A counter head slides across a cable drum. This roller takes the cable as it comes off the coil and bends it into a straight run. Datum: the roller's axis and middle plane.

- Cable: 6.8 mm, polyurethane jacket. It bends by up to 39° and loads the roller with 190 N.
- Fixed steel pin, 7.9 mm across, between two plates 46 mm apart.
- A flat block lies 26.9 mm above the axis; the cable must not escape under it.
- The next roller, 26 mm across, has its axis 36.1 mm away.
- At the end of travel a drum rim crosses the roller's end: from 9.5 mm outside the middle plane, nothing may reach beyond 7.9 mm from the axis.
- Wet, gritty, no greasing.
- 300 a year.

The drum rim decides the outline: a narrow wheel on a thin hub. The wheel is 12 mm wide, and the hub is 12 mm across, which passes the rim with 1.9 mm to spare.

The groove's root is 36 mm across, cut with a 3.8 mm radius for the 6.8 mm cable, and opens slightly toward the edge. The wheel's outside is 44 mm. That leaves 4.9 mm to the block above, less than the cable's thickness, so the cable can't climb out. The cable itself passes under the block with 2.1 mm to spare.

Acetal is kind to the jacket and runs dry on the pin. The hub is 45 mm long, which leaves 0.5 mm at each plate and spreads 190 N to 0.5 MPa in the 8 mm bore. It is turned from rod, and a round tool cuts the groove.

CAD program (FreeCAD, mm):

```python
"""Entry roller. The rear block lies over its rim, and keeps the tether in the groove."""

import math
import FreeCAD as App
import Part
from FreeCAD import Vector

TETHER = 6.8
HEAD_GAP = 46
ENTRY_D = 44
ENTRY_ROOT = 36
ENTRY_W = 12
ENTRY_HUB = 12
ROLLER_PIN_D = 8


def sin(a):
    return math.sin(math.radians(a))


def cos(a):
    return math.cos(math.radians(a))


half, groove = HEAD_GAP / 2 - 0.5, TETHER / 2 + 0.4
side = [(ENTRY_HUB / 2, half), (ENTRY_HUB / 2, ENTRY_W / 2), (ENTRY_D / 2, ENTRY_W / 2), (ENTRY_D / 2, groove + 0.5), (ENTRY_ROOT / 2 + groove * (1 - cos(70)), groove * sin(70))]

# Pin bore, with a lead-in at both ends
r, edge = ROLLER_PIN_D / 2, 0.3
bore = [(r + edge, -half), (r, -half + edge), (r, half - edge), (r + edge, half)]

# Half section of (radius, z) points, closed by the arc of the groove
points = [Vector(x, 0, z) for x, z in [(x, -z) for x, z in side[::-1]] + bore + side]
root = Part.Arc(points[-1], Vector(ENTRY_ROOT / 2, 0, 0), points[0]).toShape()
section = Part.Face(Part.Wire(Part.makePolygon(points).Edges + [root]))
roller = section.revolve(Vector(0, 0, 0), Vector(0, 0, 1), 360)

result = roller
Part.show(result)
```
